A plain-barrelled sensor, 8 mm across and 20 mm long, stands in an upright groove in the flat side of a gripper's housing, pushed up against a stop. Its lead leaves from the bottom, along the groove. Hold it there so that it neither drops nor rattles, and so that a fitter can release it from outside. The barrel stands 1.45 mm proud of the flat. Its lower end is 3.3 mm below the line of two M4 threads in the flat, which are 9 mm to either side of the groove's middle. A flange overhangs 6 mm above that line, and there is 20 mm of room outward. The sensor's thin steel barrel must not be dented. We use 1,200 a year.

The sensor needs a light, steady push inward and a ledge beneath. Acetal gives both without marking the barrel, and I mill the piece from strip, since 1,200 a year do not pay for a mould.

It is a bar 29 × 11 × 3.6 mm, which ends 0.5 mm under the flange. A round seat of 4 mm radius, 1.3 mm deep, fits the barrel and leaves 2.3 mm of plastic behind it. The seat stops 3.3 mm below the screw line, so the 2.2 mm left under it forms a lip that carries the barrel's front edge, while the lead passes behind.

The seat is 0.15 mm shallower than the barrel's projection. Light tightening therefore bends the ends onto the housing, and the bar acts as a spring. The two 4.5 mm holes take M4 screws.

The model, in CadQuery:

```python
"""Switch bracket, drawn lying on its housing side.

The origin is midway between the screws; Y points up the housing and Z out of it.
Names in _R are distances from the gripper's axis, those in _Z heights above its mounting face.
"""

import cadquery as cq

M2_5 = 2.5
M3 = 3
M4 = 4
M5 = 5
M8 = 8
M10 = 10
CLEAR_D = {M2_5: 2.7, M3: 3.2, M4: 4.5, M5: 5.5, M8: 8.4, M10: 10.5}
LEAD_IN = 0.3
BARREL_END_R = 65
SWITCH_D = 8
SWITCH_L = 20
SWITCH_TOP_Z = 38.2  # the barrel's upper end, at its stop
SWITCH_HOLE_D = 8.1
SWITCH_HOLE_R = 62.5
SWITCH_R = SWITCH_HOLE_R - (SWITCH_HOLE_D - SWITCH_D) / 2  # pressed to the back of its groove
BRACKET_L = 29
BRACKET_H = 11
BRACKET_T = 3.6
BRACKET_CORNER = 1.5
BRACKET_R = BARREL_END_R + 0.15  # drawn unbent on the barrel: 0.2 N m on its screws bends its ends onto the housing
BRACKET_Z = 21.5
BRACKET_LIP_Y = SWITCH_TOP_Z - SWITCH_L - BRACKET_Z
BRACKET_SCREW_Y = 9

bracket = (
    cq.Workplane("XY")
    .box(BRACKET_L, BRACKET_H, BRACKET_T, centered=(True, True, False))
    .edges("|Z")
    .fillet(BRACKET_CORNER)
    .faces(">Z")
    .edges()
    .chamfer(LEAD_IN)
    .faces(">Z")
    .workplane(origin=(0, 0, 0))
    .rarray(2 * BRACKET_SCREW_Y, 1, 2, 1)
    .hole(CLEAR_D[M4])
)

# seat for the 8 mm barrel, which stands on its lip
seat = (
    cq.Workplane("XZ", origin=(0, BRACKET_LIP_Y, SWITCH_R - BRACKET_R))
    .circle(SWITCH_D / 2)
    .extrude(-BRACKET_H)
)

result = bracket.cut(seat)
```
